In a manual wire bonder, this sliding rod compresses the coil spring that sets the bond force, between a low and a high stop. Measured rearward from the front face of its guide lug, the lug's 3.03 mm bore runs from 0 to 10 mm, an M3 set screw enters it from above at 3.5 mm, the spring (3.8 mm inside, 4.6 mm outside, 0.5 to 1.8 N) ends at -40 mm, and an air cylinder's piston rests at 24 mm and pushes forward with 8 N. An M4 knurled nut and lock nut, 11.2 mm long together, stop against the lug's front for the low force, and an M3 pair, 8.4 mm long, starts 3 mm behind the lug for the high one; the rod must not turn while they are set, the low stop must back off 0.5 mm before the rod meets the piston, each millimetre changes the force by 19 gf, and 120 rods a year go into clean rooms.

The rod has to guide a light spring, carry two adjustable stops and slide freely. I turn it from 303 stainless and passivate it, which adds no coating to the 3 mm journal and its 0.03 mm of clearance.

- **Order of diameters:** the M4 thread lies ahead of the journal and the M3 thread behind it. The M4 nuts pass over the thinner rear end, and the rod then enters the lug from the front.
- **Spring end:** a 3.4 mm spigot, 4 mm long, centres the spring, which bears on a 6 mm collar.
- **Flat:** ground 1.1 mm from the axis and 11.4 mm long, it lets the set screw block rotation throughout the 3 mm stroke.
- **Rear end:** it stops 0.8 mm short of the piston, so the low force can be backed off by 0.8 x 19 = 15 gf.
- **Strength:** the thinnest section is the 2.2 mm thread relief. Even the piston's full 8 N would give 8 N / 3.8 mm² = 2.1 MPa there, so nuts and fits set the diameters.

The model, in FreeCAD:

```python
"""Force rod. z = 0 is the spring's seat; an M4 and an M3 thread carry the two force adjusters, and a flat keeps the rod from turning with them."""

import FreeCAD as App
import Part
from FreeCAD import Vector

RELIEF = {3: 2.2, 4: 2.9, 6: 4.6, 8: 6}
HEAD_BLOCK_Y = (-7, 37)
FORCE_FLAT = 1.1
FORCE_GAP = 0.8  # between the rod and the piston at rest, so that the low adjuster can be backed off
MAST_Y = (HEAD_BLOCK_Y[1], 43)
FORCE_LUG = (96, 106)
CYLINDER_LUG = (129, 137)
FORCE_SPRING_L = 14.5
PIN_CYLINDERS = {6: (10, 1, 20, 12, 3, 9)}


def about(middle, size):
    return (middle - size / 2, middle + size / 2)


def block(x, y, z):
    """A box between the limits x, y and z."""
    return Part.makeBox(x[1] - x[0], y[1] - y[0], z[1] - z[0], Vector(x[0], y[0], z[0]))


def turned(corners):
    """A body of revolution about z through corners (diameter, z)."""
    points = [Vector(d / 2, 0, z) for d, z in corners]
    section = Part.Face(Part.makePolygon(points + points[:1]))
    return section.revolve(Vector(0, 0, 0), Vector(0, 0, 1), 360)


def notch(d, root, z):
    """The corners of a groove in a turned outline."""
    return [(d, z[0]), (root, z[0]), (root, z[1]), (d, z[1])]


FORCE_SEAT = MAST_Y[1] - 1.5 + FORCE_SPRING_L
FORCE_ROD_L = CYLINDER_LUG[0] - PIN_CYLINDERS[6][5] - FORCE_GAP - FORCE_SEAT
FORCE_THREADS = {4: (22.5, 24, FORCE_LUG[0] - FORCE_SEAT - 2), 3: (50.4, 51.5, FORCE_ROD_L)}  # relief, start, end
FORCE_FLAT_Z = (FORCE_THREADS[4][2] + 1, FORCE_THREADS[3][0])

step, (neck, start, end), journal = FORCE_THREADS[4][2], FORCE_THREADS[3], 3
rod = turned([(0, -4), (2.6, -4), (3.4, -3.6), (3.4, 0), (6, 0), (6, 2), (4, 2), *notch(4, RELIEF[4], FORCE_THREADS[4]), (4, step - 0.5), (journal, step),
              *notch(journal, RELIEF[3], (neck, start)), (journal, end - 0.4), (RELIEF[3], end), (0, end)])
rod = rod.cut(block(about(0, journal), (FORCE_FLAT, journal), FORCE_FLAT_Z))

result = rod
Part.show(result)
```
